- Closes the open side of one stator slot in a servo motor, so that no wire can reach the rotor or touch the tooth tips.
- Distances are from the motor's axis. The slot's mouth is 3 mm wide; behind it the slot opens to 8.3 mm at 46.5 mm, where two shoulders face outward.
- Film lines the slot's sides from 46.8 mm outward and is 35 mm long, on iron 30 mm long. Between its faces there are 7.9 mm at 46.8 mm, and 9.2 mm at 50.5 mm.
- The winding's inner layer fills the slot behind this part, as far as 57.6 mm, and presses on it until varnish sets.
- Winding test: 1,400 V to the iron. Temperature: up to 130 °C.
- 3,000 motors a year, 18 slots each.

A flat strip would close the mouth, but leave a bare seam where it meets the liner. I fold the film into a channel instead. Its legs run from the back at 46.5 mm to 50.5 mm, and so lap 3.7 mm inside the liner.

The legs follow the slot's 10° sides. The back is 7.8 mm wide over a 3 mm mouth, so it rests on both shoulders and can't be pushed through towards the rotor.

The material is polyester film, which stands 130 °C and bonds in the varnish. It is 0.35 mm thick, to carry the press of the wires across the mouth. The bends have a radius of about 0.5 mm at mid-thickness.

The length is 35 mm, the same as the liner, so the overlap continues 2.5 mm past the iron at each end. Blanks are die-cut from film and folded.

CAD program (CadQuery, mm):

```python
"""Slot wedge."""

import math
import cadquery as cq

SLOTS = 18
SLOT_PITCH = 360 / SLOTS
TOOTH_W = 8
SLOT_X = (46.5, 68)
LINER_T, LINER_L = 0.25, 35
CAP_T, CAP_LAP = 0.35, 4  # the wedge is a channel, whose legs lap inside the liner


def tan(angle):
    return math.tan(math.radians(angle))


def slot_half(x, inset=0):
    """Half the width of the slot along +x, between teeth of even width."""
    return x * tan(SLOT_PITCH / 2) - (TOOTH_W / 2 + inset) / math.cos(math.radians(SLOT_PITCH / 2))


WEDGE_X = (SLOT_X[0], SLOT_X[0] + CAP_LAP)


def channel_line(back, tip, inset):
    """One side of the film, from the tip of one leg to that of the other."""
    return [(x, side * slot_half(x, inset)) for x, side in ((tip, -1), (back, -1), (back, 1), (tip, 1))]


def slot_channel(back, tip):
    skew = CAP_T / 2 * math.sin(math.radians(SLOT_PITCH / 2))  # the legs end square to their length
    outer = channel_line(back, tip - skew, LINER_T)
    inner = channel_line(back + CAP_T, tip + skew, LINER_T + CAP_T)
    return (
        cq.Workplane("XY")
        .polyline(outer + inner[::-1])
        .close()
        .extrude(LINER_L / 2, both=True)
        .edges("|Z")
        .filter(lambda e: abs(e.Center().x - (back + CAP_T)) < 0.01)
        .fillet(CAP_T)
        .edges("|Z")
        .edges("<X")
        .fillet(2 * CAP_T)
    )


result = slot_channel(*WEDGE_X)
```
